An end cover has two air channels in a flat floor, and a flat plate lies over them. At any moment one channel holds up to 1 MPa while the other exhausts. A seal is needed that parts them from each other and from the outside.

Points are (Y, Z), from a point 0.3 below the centre of the cover's lower edge:

- Channel A: (−23.5, 30), (−16, 9.5), (16, 9.5). Channel B: (23.5, 30), (20.8, 22.5), (−14, 22.5). Both are 2.4 wide.
- An M3 screw at (0, 16) holds the plate. It must not become a leak path.
- The plate is 60.9 × 32.9, centred at (0, 18.5). It has 5.5 mm screw slots at (±24.5, 4.7) and (±10.5, 31.8), open to the nearest long edge.
- The floor's groove follows the seal: 1.1 deep, 1.85 wide at the mouth, 9° of draft per wall.
- Light grease, 5 to 50 °C. Yearly need: 12,000, each to be laid in by hand as one piece.

Each channel gets its own closed cell, with the cord's centreline 3.2 from the channel's. That leaves about 1.1 of flat floor between channel and groove. Where the end of channel B comes close to channel A, there isn't room for two cords, so the cells share one.

A third cell lies between them, round the M3 screw. It carries no air, so the screw hole needs no seal of its own. It also ties everything into one piece that keeps its shape in the hand.

The cord is 1.2 wide and 1.4 high, in NBR. The plate squeezes it by 0.3 into the 1.1 groove, which it fills to about 80%. Its edges are rounded to 0.5, and the corners of its line are rounded too, so that it beds into the groove. Compression moulding makes such a branched shape without a joint, with the flash at half height, away from the floor and the plate.

CAD program (CadQuery, mm):

```python
"""Channel seal."""

import math
import cadquery as cq

bore_z = 16
port_y = 23.5
port_z = 30
cord_w = 1.2
cord_h = 1.4
cord_r = 0.5
ear_r = 3.2
channel_low_z = 9.5
channel_high_z = 22.5
channel_low_y = 16
channel_high_y = 14
ear_slope = (port_y - channel_low_y) / (port_z - channel_low_z)
channel_bend_y = port_y - ear_slope * (port_z - channel_high_z)
channels = [[(-port_y, port_z), (-channel_low_y, channel_low_z), (channel_low_y, channel_low_z)],
            [(port_y, port_z), (channel_bend_y, channel_high_z), (-channel_high_y, channel_high_z)]]


def stroke(sketch, points, width, mode="a"):
    """A round-ended band along a chain of points."""
    for a, b in zip(points, points[1:]):
        angle = math.degrees(math.atan2(b[1] - a[1], b[0] - a[0]))
        sketch.push([((a[0] + b[0]) / 2, (a[1] + b[1]) / 2)]).slot(math.dist(a, b), width, angle, mode=mode)
    return sketch.reset().clean()


def channel_seal_line(width):
    """A cord round each of the two channels, closed along the right-hand slope."""
    low, high = channels
    line = cq.Sketch()
    stroke(line, low + [high[0]], 2 * ear_r + width)
    stroke(line, [(-channel_bend_y, channel_high_z), high[1]], 2 * ear_r + width)
    stroke(line, low, 2 * ear_r - width, mode="s")
    stroke(line, high, 2 * ear_r - width, mode="s")
    # the middle cell, round the plate's screw, carries no air
    cell_h = channel_high_z - channel_low_z - 2 * ear_r - width
    cell_y = (channel_low_y + channel_bend_y) / 2
    lean = ear_slope * cell_h / 2
    reach = math.hypot(1, ear_slope)
    left, right = -cell_y + (ear_r + width / 2) * reach, cell_y + (ear_r - width / 2) * reach
    cell = [(left + lean, -cell_h / 2), (right - lean, -cell_h / 2), (right + lean, cell_h / 2), (left - lean, cell_h / 2)]
    line.push([(0, bore_z)]).polygon(cell + cell[:1], mode="s")
    return line.reset().clean().faces().val()


def corners(face):
    """The vertices at which an outline kinks."""
    found = []
    for vertex in face.Vertices():
        ways = [e.tangentAt(t) for e in face.Edges() for t in (0, 1) if (e.positionAt(t) - vertex.Center()).Length < 1e-4]
        if ways[0].cross(ways[1]).Length > 0.05:
            found.append(vertex)
    return found


line = channel_seal_line(cord_w)
outline = line.fillet2D(cord_w / 2, corners(line))

seal = (
    cq.Workplane(obj=cq.Solid.extrudeLinear(outline, cq.Vector(0, 0, cord_h)))
    .faces("|Z").edges().fillet(cord_r)
)

result = seal
```
